The long walls of a screw feeder's hood must be lined against noise. People sit next to the machine and may hear 75 dB(A) at 1 m at most. One design serves the front and the rear wall.

Heights are from the bench, x from the middle of the wall.
- The wall is flat for 437 mm; beyond that its corners are rounded and lined separately.
- The machine's base plate ends below the lining, at 35.
- A loose lid of 10 N rests on the lining at 399. Its edge lies 2 mm from the wall.
- Two tabs centred on x = ±193 hold the hood. Each is 77 mm wide, stands out 20 mm from the wall and reaches from 35 to 55.
- Inside, the mechanism comes to 21.5 mm from the wall, and the hood is lifted straight up past it.
- Dry workshop air.
- 600 a year.

The lining has two jobs, to absorb sound and to carry the lid, and a plain foam panel does both. It is cut from 20 mm acoustic foam. That is nearly all the depth there is: 1.5 mm remains to the mechanism when the hood goes up or down. So the panel is glued to the wall over its whole back: loose, it would lean into the mechanism or stay behind when the hood is lifted.

The panel is 437 mm long, the whole flat part of the wall, and 364 mm high, from the base plate to the lid. The lid lies on 18 mm of its thickness. Even if these two panels carried all of it, the pressure would be 10 / (2 x 437 x 18) = 0.0006 MPa, which is little for foam.

Both lower corners are cut away, 65 mm wide and 22 mm high. This clears the tabs by 1 mm at the side and 2 mm above. The cut-outs run out through the panel's ends, because the tabs reach past them into the hood's corners. The panel is symmetrical, so front and rear are the same piece.

CAD program (CadQuery, mm):

```python
"""Side lining. y is the height above its lower edge, which lies 35 above the bench; z runs through the foam, toward the wall."""

import cadquery as cq

HOOD_L = 480
RIM_Z = 405
SHEET_T = 1.5  # the hood's wall
FOAM_T = 20
LID_T = 5
LID_Z = RIM_Z - 1 - LID_T
TAB_X = 193
TAB_LEG = 20
TAB_HOLES, TAB_EAR = 64, 13  # one ear of each takes a pin, the other a screw in the hood's corner
FOAM_PLAY = 1  # beside the tabs; above them it is twice this
ROOM_X = HOOD_L / 2 - SHEET_T - FOAM_T
FOOT_H = 20
BASE_T = 15
BASE_TOP = FOOT_H + BASE_T

notches = (
    cq.Workplane("XY")
    .pushPoints([(-TAB_X, 0), (TAB_X, 0)])
    .rect(TAB_HOLES + TAB_EAR + 2 * FOAM_PLAY, 2 * (TAB_LEG + 2 * FOAM_PLAY))
    .extrude(FOAM_T)
    .edges("|Z")
    .fillet(FOAM_PLAY)
)

lining = (
    cq.Workplane("XY")
    .box(2 * ROOM_X, LID_Z - BASE_TOP, FOAM_T, centered=(True, False, False))
    .cut(notches)
)

result = lining
```
